The kit's big gear has to earn its place twice. In other builds it is a 32-tooth gear, 40 mm outside, with its teeth bevelled towards both faces; cross axles must also fit 10 mm off its centre, in four places, as cranks. In the tracked robot it is a plain roller: two of them side by side carry the front of a rubber band that is 26 mm wide and flat inside, but for two rows of notches for its sprockets. These are 1 mm deep and lie 5.3 to 8.9 mm from the band's middle.

There its middle plane is 10 mm from the band's middle. A spacer ends 4.9 mm from the band's middle and a beam's face stands at 15.1 mm; the wheel runs between them. It is pushed by hand onto a cross-shaped axle, 5.0 mm over ribs 1.8 mm thick, and turns with it at up to 80 rpm. Band and weight load it with at most 20 N. Quantity: 240,000 a year.

Teeth that rub and holes that are pushed on and off again and again point to acetal, injection moulded and parted at mid-width, with both halves alike.

The hubs are 9.8 mm wide, which leaves 0.2 mm to the spacer and to the beam. The toothed rim is 7.6 mm wide. Its bevels leave a land about 3.4 mm wide at full diameter, and on this the band rolls. The notches pass over the inner 0.6 mm of it; the other 2.8 mm always bears, so no tooth drops into a notch.

Solid acetal this thick would sink and warp. So the wheel is a web 1.8 mm thick, a rim with 1.6 mm behind the tooth roots, and five bosses of 7.8 mm: one at the centre and four at 10 mm. Ribs 1.4 mm thick tie the bosses together and carry the load between hub and web.

All five bosses have the same cross hole. It narrows from both faces to 0.08 mm under the axle's size at mid-width, so it starts easily and then holds.

The model, in build123d:

```python
"""Front wheel. The kit's 32-tooth double-bevel gear, used as a wheel. Z = 0 is its own middle plane, 10 mm from the band's middle."""

import math
from build123d import *

PITCH = 10
CELL = 9.8  # section of a beam
HALF = CELL / 2
DRAFT = 0.6
AXLE_D, AXLE_RIB = 5, 1.8
GRIP = 0.08
COLLAR_D = 7.8
WHEEL_R = 20
FRONT_TEETH = 32


def polar(r, angle):
    return r * math.cos(math.radians(angle)), r * math.sin(math.radians(angle))


def discs(d, *spots):
    with BuildSketch() as sketch:
        with Locations(*(spots or [(0, 0)])):
            Circle(d / 2)
    return sketch.sketch


def pads(w, h, *spots, r=0):
    with BuildSketch() as sketch:
        with Locations(*(spots or [(0, 0)])):
            RectangleRounded(w, h, r) if r else Rectangle(w, h)
    return sketch.sketch


def cross(*spots, size=-GRIP):
    """Section of the kit's cross axle; by default the hole that grips it."""
    with BuildSketch() as sketch:
        Rectangle(2 * AXLE_D, AXLE_RIB + size)
        Rectangle(AXLE_RIB + size, 2 * AXLE_D)
        Circle((AXLE_D + size) / 2, mode=Mode.INTERSECT)
    return Sketch([Pos(*spot) * sketch.face() for spot in spots or [(0, 0)]])


def prism(sketch, start, end, draft=DRAFT):
    """Solids of a sketch between two heights; they narrow from start to end."""
    rise = Vector(0, 0, abs(end - start))
    solids = [Solid.extrude_taper(face, rise, draft) if draft else Solid.extrude(face, rise) for face in sketch.faces()]
    return [Pos(0, 0, start) * (solid if end > start else solid.mirror(Plane.XY)) for solid in solids]


def boss(sketch, start, end, draft=DRAFT):
    add(prism(sketch, start, end, draft))


def pocket(sketch, start, end, draft=DRAFT):
    add(prism(sketch, start, end, draft), mode=Mode.SUBTRACT)


def flare(size, depth):
    """A size at the mouth of a drafted hole that has the given size at that depth."""
    return size + 2 * depth * math.tan(math.radians(DRAFT))


def turned(points, plane=Plane.XY):
    """A half section (radius, height), revolved about the plane's normal."""
    return plane * Solid.revolve(Face(Wire.make_polygon([(r, 0, z) for r, z in points])), 360, Axis.Z)


def cross_socket(spots, mouth, waist):
    """A cross hole that narrows from its mouth to grip the axle at its waist, with a lead-in."""
    pocket(cross(*spots, size=flare(-GRIP, abs(mouth - waist))), mouth, waist)
    pocket(discs(AXLE_D - 0.4, *spots), mouth, mouth + math.copysign(0.8, waist - mouth), 45)


def toothed(teeth, flank):
    """A toothed outline from one flank: (radius, half thickness) from root to tip, three points."""
    with BuildSketch() as sketch:
        with BuildLine():
            for k in range(teeth):
                rising, falling, following = ([polar(r, 360 * n / teeth + side * math.degrees(half / r)) for r, half in flank] for n, side in ((k, -1), (k, 1), (k + 1, -1)))
                ThreePointArc(*rising)
                Line(rising[-1], falling[-1])
                ThreePointArc(*falling)
                Line(falling[0], following[0])
        make_face()
    return sketch.sketch


root, holes = WHEEL_R - 2.4, [polar(PITCH, 90 * k) for k in range(4)]
with BuildPart() as part:
    boss(toothed(FRONT_TEETH, [(root, 1.3), (root + 1.3, 1.05), (WHEEL_R - 0.02, 0.55)]), 0, 3.9, 0)
    add(turned([(0, 0), (WHEEL_R + 1, 0), (WHEEL_R + 1, 0.9), (root - 0.2, 3.8), (0, 3.8)]), mode=Mode.INTERSECT)
    pocket(discs(2 * root - 3.2), 3.8, 0.9)
    boss(discs(COLLAR_D, (0, 0), *holes), 0.9, HALF)
    boss(pads(2 * PITCH, 1.4) + pads(1.4, 2 * PITCH), 0.9, 3.4, 0)
    cross_socket([(0, 0), *holes], HALF, 0)
    mirror(about=Plane.XY)

result = part.part
```
